- Makes a bare aluminium deck, 286 x 304.8 mm, radiate heat better. The deck reaches 95 °C, in vacuum.
- Keep clear, from the deck's centre, in mm:
  - blocks 24 x 19 in the corners;
  - a 25.4 square socket at the centre;
  - heat-conducting bases: 39 x 23 at (16, -104) turned 75°; 34 x 46 at (-40, 55); 44 x 63 at (-100, 20); 15 x 15 at (63, 11.5);
  - hexagon standoffs, 6.35 across flats: x 52 and 110 with y -55, -5, 45; also (107, 102), (42, -85);
  - screw tips 2.85 across, in pairs at radius 146, ±6 tangentially, 25° either side of each axis.
- Cables and a blanket are stuck on top of it.
- One a year.

Bare aluminium radiates poorly, and a stuck-on film cures that without masking and painting a drilled plate. I use black self-adhesive PET, 0.1 mm thick, which stands the deck's 95 °C.

It covers the whole deck in one piece and opens wherever metal must touch metal. Film under a heat-conducting base would hold back its heat, and film under a block or standoff would creep and loosen its screw.

The openings are larger than what they surround, since a sheet this size is laid by hand. The bases get 1 mm all round, and the socket 1.3 mm. Standoffs get 9.5 mm circles, which clear their 7.3 mm corners. Screw tips get 3.8 mm. The corner notches measure 25 x 20 mm in from the deck's edges, which gives the blocks 1 mm like the bases. Notches that left only 0.1 mm would be too close: a hand cannot lay a sheet of this size so exactly, and film would get under a block.

It is cut flat on its liner.

The part in build123d (millimetres):

```python
"""Deck tape. High-emissivity film on the baseplate, open under blocks, units, spreaders and standoffs and round the tips of the bracket screws."""

from build123d import *

FLIP = Rot(180, 0, 0)
CORNERS = [(1, -1), (1, 1), (-1, 1), (-1, -1)]
FLOAT_HOLE = 3.8
WASHER_D = 9.5
PLATE_W, PLATE_L, PLATE_T = 286, 304.8, 1.59
BLOCK_W = 24
BLOCK_L = 19
TAPE_T = 0.1
RIM_D, ANTENNA_H = 266, 83
ANTENNA_T = 1
RIM_H = ANTENNA_H - ANTENNA_T
BRACKET_CIRCLE, BRACKET_SPREAD, BRACKET_SKEW = 292, 6, 25
BRACKET_T = 1.5
BRACKET_ANGLES = [quarter + skew for quarter in (0, 90, 180, 270) for skew in (-BRACKET_SKEW, BRACKET_SKEW)]
BRACKET_HOLE = (BRACKET_CIRCLE - RIM_D) / 2
FEED_WINDOW = 28
WINDOW_R = 4
Z_BASE = ANTENNA_H
Z_DECK = Z_BASE + PLATE_T
STANDOFF_H = 6.35
BOARD_HOLES = [(x, y) for x in (-29, 29) for y in (-50, 0, 50)]
BOARD_AT = Pos(81, -5, Z_DECK + STANDOFF_H)
GREASE_T = 0.05
SPREADER_T = 3  # lifts the ports of oscillator and driver, so that a spanner swings on their nuts
Z_UNIT = Z_DECK + GREASE_T
Z_RAISED = Z_UNIT + SPREADER_T + GREASE_T
GAP_PAD_PLACE, GAP_PAD = (-18, 16.5), (15, 15, STANDOFF_H - SPREADER_T)  # under the board's drain switch, 4 thick before it is squeezed
SWITCH_SPREADER_AT = BOARD_AT * Pos(*GAP_PAD_PLACE, -STANDOFF_H)
OSCILLATOR_AT = Pos(16, -104, Z_RAISED) * Rot(0, 0, 75)
OSCILLATOR_BASE = (39, 23, 1.2)
OSCILLATOR_HOLES = [(-14.6, 0), (14.6, 0)]
DRIVER_AT = Pos(-40, 55, Z_RAISED)
DRIVER_BASE = (34, 46, 5)
DRIVER_HOLES = [(x, y) for x in (-12, 12) for y in (-18, 18)]
AMPLIFIER_AT = Pos(-100, 20, Z_UNIT) * Rot(0, 0, 180)
AMPLIFIER_BASE = (44, 63, 6.8)
AMPLIFIER_HOLES = [(x, y) for x in (-17, 17) for y in (-26, 26)]
UNITS = [(OSCILLATOR_AT, OSCILLATOR_BASE, OSCILLATOR_HOLES), (DRIVER_AT, DRIVER_BASE, DRIVER_HOLES), (AMPLIFIER_AT, AMPLIFIER_BASE, AMPLIFIER_HOLES)]
CLAMP_STANDOFF_H = 12.7
CLAMPS = {"Test": (5.5, Pos(107, 102, Z_DECK + CLAMP_STANDOFF_H)), "Array": (3.9, Pos(42, -85, Z_DECK + CLAMP_STANDOFF_H) * Rot(0, 0, 45))}  # the bundle's diameter, the screw's place


def in_plan(places):
    return [(place.position.X, place.position.Y) for place in places]


def block_at(sx, sy, z):
    return Pos(sx * (PLATE_W - BLOCK_W) / 2, sy * (PLATE_L - BLOCK_L) / 2, z)


LONG_SCREWS = [block_at(sx, sy, Z_BASE) for sx, sy in CORNERS]
BRACKETS = [Rot(0, 0, angle) * Pos(RIM_D / 2, 0, RIM_H) for angle in BRACKET_ANGLES]
BRACKET_SCREWS = [place * Pos(BRACKET_HOLE, y, -BRACKET_T) * FLIP for place in BRACKETS for y in (-BRACKET_SPREAD, BRACKET_SPREAD)]
STANDOFFS = [BOARD_AT * Pos(x, y, -STANDOFF_H) for x, y in BOARD_HOLES]
CLAMP_STANDOFFS = [place * Pos(0, 0, -CLAMP_STANDOFF_H) for _, place in CLAMPS.values()]

with BuildPart() as tape:
    with BuildSketch():
        Rectangle(PLATE_W, PLATE_L)
        with Locations(*in_plan(LONG_SCREWS)):
            Rectangle(BLOCK_W + 2, BLOCK_L + 2, mode=Mode.SUBTRACT)
        RectangleRounded(FEED_WINDOW, FEED_WINDOW, WINDOW_R, mode=Mode.SUBTRACT)
        for place, (width, length, _), _ in UNITS:
            with Locations(Pos(0, 0, -place.position.Z) * place):
                RectangleRounded(width + 2, length + 2, 1, mode=Mode.SUBTRACT)
        with Locations(*in_plan([SWITCH_SPREADER_AT])):
            RectangleRounded(GAP_PAD[0] + 2, GAP_PAD[1] + 2, 1, mode=Mode.SUBTRACT)
        with Locations(*in_plan(STANDOFFS + CLAMP_STANDOFFS)):
            Circle(WASHER_D / 2, mode=Mode.SUBTRACT)
        with Locations(*in_plan(BRACKET_SCREWS)):
            Circle(FLOAT_HOLE / 2, mode=Mode.SUBTRACT)
    extrude(amount=TAPE_T)

result = tape.part
```
